A lift crank on a mower turns beside a hollow steel rail, and a rubber track runs close by on the rail's other side. Design the pivot pin. Datum: the rail's inner face.

- Rail: 40 mm wide, walls 3 mm, with a 16 mm hole through both.
- Crank: 8 mm plate with an 8.2 mm hole, its near face 3 mm inboard of the datum. It must turn with the pin.
- A 2.5 mm washer round the pin sits in that gap and leaves 0.5 mm free.
- The track's edge runs 8 mm outside the rail's outer face.
- Fitting: the crank goes on from inboard. The track is fitted later, so the outside is open until then.
- Load in the crank's middle plane: about 350 N in normal lifting, over a slow 51-degree swing, and up to 3,000 N if the deck jams.
- Dust and rain, seldom greased. 1,000 a year.

The track leaves 8 mm outside the rail, which is too tight for a hexagon head or a nut beside moving rubber. The pin therefore ends outside in a flange only 1.5 mm thick, with an 8 mm hexagon socket sunk into it. The flange has 0.5 mm of play and the washer as much, so the pin can float 1 mm; at its outermost, 5.5 mm remain to the track.

All the fastening is inboard. The pin's end has an M8 thread, 22 mm deep, and a screw clamps the crank against it. The shank is 43.5 mm long: rail, 3 mm gap and the flange's 0.5 mm of play. So the crank is tight on the pin while the pin turns in the rail.

It slides on steel with little grease, hence phosphor bronze, turned to 15.9 mm for 0.1 mm of play. The load overhangs the inner wall's middle by 8.5 mm. In a jam that bends the hollow section with 25.5 N m, or about 70 MPa. Pressure in that wall is then about 77 MPa, acceptable because the pin hardly moves in a jam; in normal lifting it is about 9 MPa.

The model, in build123d:

```python
"""Crank pin. A rear crank's pivot, screwed from inside; only its thin flange faces the track.

z = 0 is the flange's outer face and z runs inboard; the datum, the rail's inner face, lies at z = 42.
"""

from build123d import *

RAIL_W = 40
RAIL_GAP = 3
END_PLAY = 0.5
PIVOT_D = 16
PIVOT_PLAY = 0.1
PIN_FLANGE = (22, 1.5)
PIN_THREAD = 22
PIN_SOCKET = (8, 6)
PIN_L = RAIL_GAP + RAIL_W + END_PLAY
MIN = (Align.CENTER, Align.CENTER, Align.MIN)


def hexagon(flats, height):
    with BuildPart(mode=Mode.PRIVATE) as prism:
        with BuildSketch():
            RegularPolygon(flats / 2, 6, major_radius=False)
        extrude(amount=height)
    return prism.part


flange, thickness = PIN_FLANGE
with BuildPart() as pin:
    Cylinder(flange / 2, thickness, align=MIN)
    Cylinder((PIVOT_D - PIVOT_PLAY) / 2, thickness + PIN_L, align=MIN)
    chamfer(pin.faces().sort_by(Axis.Z)[0].edges() + pin.faces().sort_by(Axis.Z)[-1].edges(), 0.5)
    Hole(3.4)
    with Locations((0, 0, thickness + PIN_L)):
        Hole(4, PIN_THREAD)  # M8
    Cylinder(PIN_SOCKET[0] / 2, PIN_SOCKET[1] + 2, align=MIN, mode=Mode.SUBTRACT)
    add(hexagon(*PIN_SOCKET), mode=Mode.SUBTRACT)

result = pin.part
```
